- Carries a 35 mm steel ball inside a suspension joint's housing, greased for life, with 1.5 to 6 N m of turning torque and at most 0.2 mm of axial play under 1 kN.
- Datum: ball centre, positive toward the stud.
- Housing: 38 mm bore, then a 38 mm spherical socket from 0 to +11.7, ending in a 30 mm throat. Entry is from the rear through a 38.8 mm lead-in.
- Cover: flat face at -18 outside 22 mm diameter, with a grease dish inside that.
- Tolerances along the axis, this part's included: 0.4 mm either way.
- The ball's sphere ends 55° past its equator; the stud tilts 22° and spins.
- Pressing the joint into its arm closes the bore by up to 0.16 mm a side behind the centre and 0.06 at the equator.
- Peaks: 5 kN along the stud either way, 6 kN across; -40 to 80 °C.
- 100,000 a year.

Low friction, low water uptake and the volume point to injection-moulded acetal. The ball must get in, so six 1 mm slits divide the front into fingers. They are moulded open, and the housing's socket closes them to the shape drawn. They wrap 33°, which is 55° less the tilt, so they never ride on the neck's fillet.

The wall is about 1.5 mm. A belt 0.2 mm deep, 14° either side of the equator, holds grease and keeps the closing bore off the ball. Behind the equator the skirt stands 0.28 mm clear of the bore.

Eighteen pads under the base meet the cover. Moulded 1 mm high and crushed to 0.5, they absorb the 0.4 mm of tolerance and set the preload. At 5 kN they carry 5,000/(18 × 9) = 31 MPa. Pockets between the ribs keep the base's wall even. Grease passes through a 13 mm hole and along six channels to the slits.

The part in FreeCAD (millimetres):

```python
"""Ball seat. As it sits in the closed joint; it is moulded with higher pads, draft and open fingers."""

import math
import FreeCAD as App
import Part
from FreeCAD import Vector

BALL_D = 35
SEAT_WALL, SEAT_HOLE_D = 1.5, 13
SEAT_WRAP = 33  # degrees past the equator: the fingers reach the neck's fillet at full tilt
BELT_DEPTH, BELT = 0.2, 14  # a grease belt, so many degrees either side of the equator, keeps the seat's and the arm's press fits off the ball
SEAT_GRIP = 0.04  # the cover's preload presses the ball so far into the socket, on diameter
SEAT_PRESS = 0.04  # moulded so tight at the equator; below it the skirt has draft, until the preload swells that out
SKIRT_RELIEF, SKIRT_TOP, SKIRT_STEP = 0.3, -1.5, 1  # the skirt stands clear of the bore, which closes as the knurl is pressed into the arm
SLITS, SLIT_W, CHANNEL_DEPTH = 6, 1, 0.4  # a channel leads grease from the hole to each slit
RIBS, RIB_W = 18, 2
POCKET_D, POCKET_TOP, POCKET_LAND, POCKET_DRAFT, SEAT_FILLET = 22, -10.5, 1, 1, 0.5
PAD_L, PAD_W, PAD_H = 5, 1.8, 0.5  # a crush pad under each rib, as the cover leaves it
COVER_TOP = -18

ORIGIN = Vector(0, 0, 0)
X, Y, Z = Vector(1, 0, 0), Vector(0, 1, 0), Vector(0, 0, 1)


def tan(degrees):
    return math.tan(math.radians(degrees))


def polar(radius, degrees):
    return Vector(radius * math.cos(math.radians(degrees)), 0, radius * math.sin(math.radians(degrees)))


BALL_R = BALL_D / 2
SOCKET_R = BALL_R - SEAT_GRIP / 2
BORE_R = BALL_R + SEAT_WALL
SEAT_R = BORE_R + SEAT_PRESS / 2
SEAT_BASE = COVER_TOP + PAD_H
PAD_R = (POCKET_D / 2 + BALL_R) / 2
pad_h = PAD_H
draft = 0

hole = Vector(SEAT_HOLE_D / 2, 0, -math.sqrt(SOCKET_R**2 - (SEAT_HOLE_D / 2) ** 2))
skirt_r = SEAT_R - SKIRT_RELIEF
skirt = [Vector(r + z * tan(draft), 0, z) for r, z in ((SEAT_R, SKIRT_TOP), (skirt_r, SKIRT_TOP - SKIRT_STEP), (skirt_r, SEAT_BASE))]
below = SEAT_BASE - 1
lean = (POCKET_TOP - below) * tan(POCKET_DRAFT)
roof_r = BALL_R - lean - POCKET_LAND

# The base is cored out to an even wall, under a roof at 45 degrees, between ribs.
flank = (
    Part.makeBox(2 * BALL_D, 2 * BALL_D, 2 * BALL_D, Vector(-BALL_D, 0, -BALL_D))
    .rotated(ORIGIN, X, POCKET_DRAFT)
    .translated(Vector(0, -RIB_W / 2, SEAT_BASE))
)
section = [
    (POCKET_D / 2, below),
    (BALL_R, below),
    (BALL_R - lean, POCKET_TOP),
    (roof_r, POCKET_TOP),
    (POCKET_D / 2 + lean, POCKET_TOP - (roof_r - POCKET_D / 2 - lean)),
]
outline = Part.makePolygon([Vector(x, -BORE_R, z) for x, z in section + section[:1]])
pocket = Part.Face(outline).extrude(Vector(0, 2 * BORE_R, 0))
for angle in (180 / RIBS, 180 - 180 / RIBS):
    pocket = pocket.cut(flank.rotated(ORIGIN, Z, angle))
pocket = pocket.makeFillet(SEAT_FILLET, [e for e in pocket.Edges if e.CenterOfMass.z > below + 0.01])
pockets = [pocket.rotated(ORIGIN, Z, (k + 0.5) * 360 / RIBS) for k in range(RIBS)]

# Crush pads, which keep their volume at any height
pad_w = PAD_W * PAD_H / pad_h
pad = Part.makeBox(PAD_L, pad_w, pad_h, Vector(PAD_R - PAD_L / 2, -pad_w / 2, SEAT_BASE - pad_h))
pads = [pad.rotated(ORIGIN, Z, k * 360 / RIBS) for k in range(RIBS)]

equator = Vector(SEAT_R, 0, 0)
tip = polar((SOCKET_R + SEAT_R) / 2, SEAT_WRAP) + polar((SEAT_R - SOCKET_R) / 2, SEAT_WRAP + 90)
arcs = [
    Part.Arc(hole, polar(SOCKET_R, -45), polar(SOCKET_R, -BELT)),
    Part.Arc(polar(SOCKET_R, -BELT), Vector(BALL_R + BELT_DEPTH, 0, 0), polar(SOCKET_R, BELT)),
    Part.Arc(polar(SOCKET_R, BELT), polar(SOCKET_R, (BELT + SEAT_WRAP) / 2), polar(SOCKET_R, SEAT_WRAP)),
    Part.Arc(polar(SOCKET_R, SEAT_WRAP), tip, polar(SEAT_R, SEAT_WRAP)),
    Part.Arc(polar(SEAT_R, SEAT_WRAP), polar(SEAT_R, SEAT_WRAP / 2), equator),
]
lines = Part.makePolygon([equator, *skirt, Vector(SEAT_HOLE_D / 2, 0, SEAT_BASE), hole])
profile = Part.Wire([arc.toShape() for arc in arcs] + lines.Edges)
seat = Part.Face(profile).revolve(ORIGIN, Z, 360).cut(pockets).fuse(pads)

# Grease channels, and the slits between the fingers
channel_r = BALL_R + CHANNEL_DEPTH - SLIT_W / 2
start, end = Vector(channel_r, -SLIT_W / 2, 0), Vector(channel_r, SLIT_W / 2, 0)
groove = Part.Wire([
    Part.Arc(start, Vector(BALL_R + CHANNEL_DEPTH, 0, 0), end).toShape(),
    Part.LineSegment(end, start).toShape(),
])
channel = Part.Face(groove).revolve(ORIGIN, Y, 360)

start, end = Vector(-BALL_D, -SLIT_W / 2, 0), Vector(-BALL_D, SLIT_W / 2, 0)
bottom = Part.Arc(start, Vector(-BALL_D, 0, -SLIT_W / 2), end).toShape()
sides = Part.makePolygon([end, end + Z * BALL_R, start + Z * BALL_R, start])
slit = Part.Face(Part.Wire([bottom] + sides.Edges)).extrude(Vector(2 * BALL_D, 0, 0))

for tool in (channel, slit):
    for k in range(SLITS // 2):
        seat = seat.cut(tool.rotated(ORIGIN, Z, k * 360 / SLITS))

result = seat
Part.show(result)
```
